A wafer polisher's head hangs on a shaft that slides 195 mm while it turns, in a 140 mm long ball spline nut for 60 mm shafts, with four rows of 8 mm balls. Heights count from the centre of the swivel bearing at the shaft's foot, 30 mm bore and 22 mm wide: a drive flange with a 34.2 mm bore lies from 18 to 26 mm, the nut's middle is at 103 mm with the head raised and at 298 mm with it down, and a 20 x 42 x 16 mm thrust bearing, with its upper face at 359 mm, needs room below it for a nut 32 mm wide and 11.5 mm deep. Bellows and seals keep slurry off the shaft, which carries 1.9 kN of thrust, 950 N of side drag at the swivel and 110 N m; 160 are required yearly.

The balls need hard, ground grooves matched to their nut, so I cut the shaft from the hardened spline shaft sold with it and machine only the ends.

The grooved part runs from 26 to 385 mm. Its 359 mm cover the nut's 140 mm and the stroke of 195 mm. With the head down, drag bends it by 950 N × 0.298 m = 283 N m, about 16 MPa on the 56 mm left between grooves.

At the foot, a ground 30 mm seat takes the swivel. A 34 mm neck gives the swivel a shoulder and passes through the flange, which is drawn up against the 60 mm part by six M6 screws placed between the grooves. Two M5 threads in the end hold the swivel on.

The top is bored 42 mm wide and 42 mm deep for the thrust bearing, with a 36 mm pocket, 15 mm deep, for the nut below it. Four M5 threads around it take a cover. Inside corners have 0.6 mm radii, because hardened steel cracks from sharp ones.

CAD program (CadQuery, mm):

```python
"""Spindle, drawn upright: z = 0 is its lower end, 11 mm below the swivel's centre.

The constants that end in _Z or _TOP are heights over the machine's floor, with the head raised.
"""

import math
import cadquery as cq

SPLINE_BALL = 8
SPLINE_BALL_R = 32
SPLINE_ANGLES = (30, 150, 210, 330)
SHOULDER_CORNER = 0.6
SPINDLE_D, SPINDLE_Z, SPINDLE_TOP = 60, 1160, 1556
THRUST_TOP, THRUST_OD, THRUST_W, THRUST_LAND = 1530, 42, 16, 36  # bearing 3004, and the bore of the shoulders at its outer ring
THRUST_SCREW_R = 25.5
SWIVEL_D = 30
SWIVEL_W = 22
NECK_D = 34
END_SCREW_R = 7.5
BOSS_TOP = 1180
RETAINER_T = 7.2
TILT_GAP = 1.8
DRIVE_FLANGE_T = 8
FLANGE_SCREW_R = 24.5
DRIVE_FLANGE_Z = BOSS_TOP + RETAINER_T + TILT_GAP
BELLOWS_Z = DRIVE_FLANGE_Z + DRIVE_FLANGE_T


def polar(radius, angle):
    return radius * math.cos(math.radians(angle)), radius * math.sin(math.radians(angle))


def bolt_circle(radius, count, start=0):
    return [polar(radius, start + 360 * k / count) for k in range(count)]


def holes(body, places, diameter, start, end):
    tools = cq.Workplane("XY", origin=(0, 0, start)).pushPoints(places).circle(diameter / 2).extrude(end - start)
    return body.cut(tools)


def blind_holes(body, places, diameter, start, end):
    """Holes along z that end in the drill's point."""
    way = cq.Vector(0, 0, math.copysign(1, end - start))
    point = cq.Solid.makeCone(diameter / 2, 0, 0.3 * diameter, cq.Vector(0, 0, 0), way)
    points = cq.Workplane("XY", origin=(0, 0, end)).pushPoints(places).eachpoint(lambda place: point.moved(place), True)
    return holes(body, places, diameter, start, end).cut(points)


def spline_rows():
    return [polar(SPLINE_BALL_R, angle) for angle in SPLINE_ANGLES]


def flange_screws():  # the ball grooves pass between them
    return bolt_circle(FLANGE_SCREW_R, 6)


def thrust_screws():
    return bolt_circle(THRUST_SCREW_R, 4)


radius, top, seat, land = SPINDLE_D / 2, SPINDLE_TOP - SPINDLE_Z, THRUST_OD / 2, THRUST_LAND / 2
shoulder, thrust = BELLOWS_Z - SPINDLE_Z, THRUST_TOP - THRUST_W - SPINDLE_Z

section = [(0, 0), (SWIVEL_D / 2 - 0.5, 0), (SWIVEL_D / 2, 1), (SWIVEL_D / 2, SWIVEL_W), (NECK_D / 2, SWIVEL_W), (NECK_D / 2, shoulder), (radius, shoulder),
           (radius, top - 3), (radius - 1, top), (seat + 0.5, top), (seat, top - 1), (seat, thrust), (land, thrust), (land, thrust - 15), (0, thrust - 15)]
corners = [section[k] for k in (3, 5, 11, 13)]


def is_corner(edge):
    """Whether the edge is the circle of one of the rounded inner corners."""
    return edge.geomType() == "CIRCLE" and any(
        abs(edge.radius() - r) < 0.01 and abs(edge.Center().z - z) < 0.01 for r, z in corners
    )


spindle = (
    cq.Workplane("XZ")
    .polyline(section)
    .close()
    .revolve(360, (0, 0), (0, 1))
    .edges()
    .filter(is_corner)
    .fillet(SHOULDER_CORNER)
)
spindle = holes(spindle, spline_rows(), SPLINE_BALL, shoulder, top)
spindle = blind_holes(spindle, bolt_circle(END_SCREW_R, 2, 90), 5, 0, 16)
spindle = blind_holes(spindle, flange_screws(), 6, shoulder, shoulder + 16)
spindle = blind_holes(spindle, thrust_screws(), 5, top, top - 12)

result = spindle
```
